- Keeps light rain and dust out between the round lid and the body of a field drone; the lid comes off for every battery change.
- Body rim: flat ring, radius 137.6 to 153 mm from the body's centre. The seal is glued to it, and stays there when the lid comes off.
- Lid: flat underside, 2 mm above the rim when shut, from radius 136.4 to 152.4.
- A notch for the lid's locating key cuts the rim out to radius 140.2 at one place.
- Two finger catches, opposite each other, hold the lid. Pressing it shut should take no more than 25 N.
- Air up to 45 °C.
- 100 a year.

The closing force decides this one. The seal is over 900 mm long, so even a modest rubber section would push back far too hard for two finger catches. I use very soft polyurethane foam, 3 mm thick, squeezed to the 2 mm that the lid leaves. At about 6 kPa, a ring 4 mm wide has 3,670 mm² and pushes back with 22 N.

It runs from radius 144 to 148. That keeps it 3.8 mm outside the key's notch, so the seal is unbroken, and 4.4 mm inside the lid's edge. The section is plain, so it is cut by laser from sheet in one piece, with no joint to leak.

The part in CadQuery (millimetres):

```python
"""Lid gasket."""

import cadquery as cq

GASKET_R = 148
GASKET_WIDTH = 4
GASKET_T = 3

result = (
    cq.Workplane("XY")
    .circle(GASKET_R)
    .circle(GASKET_R - GASKET_WIDTH)
    .extrude(GASKET_T)
)
```
